A soldering robot's base has a deck of 2 mm sheet, too soft to carry the machine. This part lies under it and ties table module and posts together. Datum: centre line x = 0, base front y = 0, mm.

- Two post feet, 42 × 66, centred at x ±200, y 523. Each takes four M5 screws from below, at x ±187 and ±213, y 498 and 548.
- An 18 mm cable bush at x ±200, y 532, and a 5.5 mm one at x −18.5, y 134, gripped by this part.
- Table module: eight M5 screws come down at x ±22, y 162.5, 267.5, 372.5 and 477.5. Four M5 go up at x ±26, y 28 and 547.
- A motor 56.4 square hangs through at x 3, y 72. A lock screw at x 0, y 527.5 ±5 needs a key from below.
- Load: 2.5 kg hangs 293 mm ahead of the posts' centres, and the 6 kg unit that carries it about 130 mm ahead.
- Room: 446 wide, y 2 to 558.
- 200 a year, dry indoor use.

The hanging loads tip the posts forward: 9.81 × (2.5 × 0.293 + 6 × 0.13) = 15 N m. Over the 50 mm between screw rows that is 300 N of pull, which thin sheet would follow. I use 6 mm steel plate: it is (6/2)³ = 27 times as stiff in bending as the deck, and gives the eight module screws 7.5 turns of M5 thread, so no nuts are needed.

Material is needed only under the module and the posts. The plate is therefore a T: a spine 124 wide and a rear bar 440 × 76 that carries both post feet. It weighs about 4 kg, where a full rectangle would weigh 11 kg. Radii of 40 mm lead the bar's bending into the spine.

Laser cutting makes the outline, the 62.4 mm motor opening and all holes in one pass. Only the eight module holes are tapped. Zinc plating protects the cut edges.

The part in CadQuery (millimetres):

```python
"""Frame plate."""

import math
import cadquery as cq

SIDES = (-1, 1)
CLEAR = {2: 2.4, 3: 3.4, 4: 4.5, 5: 5.5, 8: 9}
BASE_D = 560
BASE_T = 2
FRAME_T, FRAME_W, FRAME_SPINE, FRAME_BAR = 6, 440, 124, 76  # steel frame plate under the deck
MOTOR_SIDE = 56.4  # NEMA 23
BELT_PITCH = 3
BELT_TIP = 1.5
IDLER_D = 22
IDLER_BACK = 19
RUN_Y = -(IDLER_D / 2 + BELT_TIP)  # pitch line of the run that is clamped
TENSION_LOCK = 10.5
END_L = 22
SENSOR_X = 42
SENSOR_Y = 15
SENSOR_WAY, SENSOR_WAY_D = (20, 3.5), 5.5
MODULE_FRONT = 17
MODULE_REAR = 558
BED_L = MODULE_REAR - MODULE_FRONT - 2 * END_L
BED_SCREWS = [(x, s * 22) for x in (-125, -20, 85, 190) for s in SIDES]
Y_TEETH, Y_MOTOR, Y_END = 20, -215.5, BED_L / 2
Y_END_SCREWS = (-26, 26)
POST_X = 200
POST_Y = 523
POST_PORTS = (26, 50)
POST_WAY_D = 18
POST_WAY_Y = 9


def grid(size, centre=(0, 0)):
    """The four corners of a rectangular pattern."""
    return [(centre[0] + a * size[0] / 2, centre[1] + b * size[1] / 2) for a in SIDES for b in SIDES]


def mirrored(half):
    """The corners of an outline from those of its right half."""
    return half + [(-x, *rest) for x, *rest in reversed(half)]


def pitch_radius(teeth):
    return teeth * BELT_PITCH / (2 * math.pi)


def on_deck(points):
    """Points of the Y axis as x, y of the base."""
    return [(-y, (MODULE_FRONT + MODULE_REAR) / 2 + x) for x, y in points]


SHAFT = (Y_MOTOR, RUN_Y + pitch_radius(Y_TEETH))
IDLER_X = Y_END - IDLER_BACK
SENSOR_HOLE = (Y_MOTOR + SENSOR_X + SENSOR_WAY[0], SENSOR_Y + SENSOR_WAY[1])
END_HOLES = [(s * (Y_END + END_L / 2), y) for s in SIDES for y in Y_END_SCREWS]
POST_HOLES = [p for s in SIDES for p in grid(POST_PORTS, centre=(s * POST_X, POST_Y))]
POST_WAYS = [(s * POST_X, POST_Y + POST_WAY_Y) for s in SIDES]

front, rear = MODULE_FRONT - 2, BASE_D - 2 * BASE_T
corners = mirrored([
    (FRAME_SPINE / 2, front, 5),
    (FRAME_SPINE / 2, rear - FRAME_BAR, 40),
    (FRAME_W / 2, rear - FRAME_BAR, 5),
    (FRAME_W / 2, rear, 3),
])

# T-shaped plate, drawn on its top face
plate = (
    cq.Workplane("XY", origin=(0, 0, FRAME_T))
    .polyline([(x, y) for x, y, _ in corners])
    .close()
    .extrude(-FRAME_T)
)
for x, y, radius in corners:
    plate = plate.edges(cq.selectors.NearestToPointSelector((x, y, FRAME_T / 2))).fillet(radius)

# What passes through both the deck and the frame plate: Y motor, post and end screws, cables
motor_opening = (
    cq.Workplane("XY")
    .pushPoints(on_deck([SHAFT]))
    .rect(MOTOR_SIDE + 6, MOTOR_SIDE + 6)
    .extrude(FRAME_T)
    .edges("|Z")
    .fillet(4)
)
plate = (
    plate.cut(motor_opening)
    .pushPoints(on_deck([(IDLER_X + TENSION_LOCK, 0)]))
    .slot2D(24, 12, 90)
    .cutThruAll()
    .pushPoints(POST_HOLES + on_deck(END_HOLES))
    .hole(CLEAR[5])
    .pushPoints(POST_WAYS)
    .hole(POST_WAY_D)
    .pushPoints(on_deck([SENSOR_HOLE]))
    .hole(SENSOR_WAY_D)
    .pushPoints(on_deck(BED_SCREWS))
    .hole(5)
)

result = plate
```
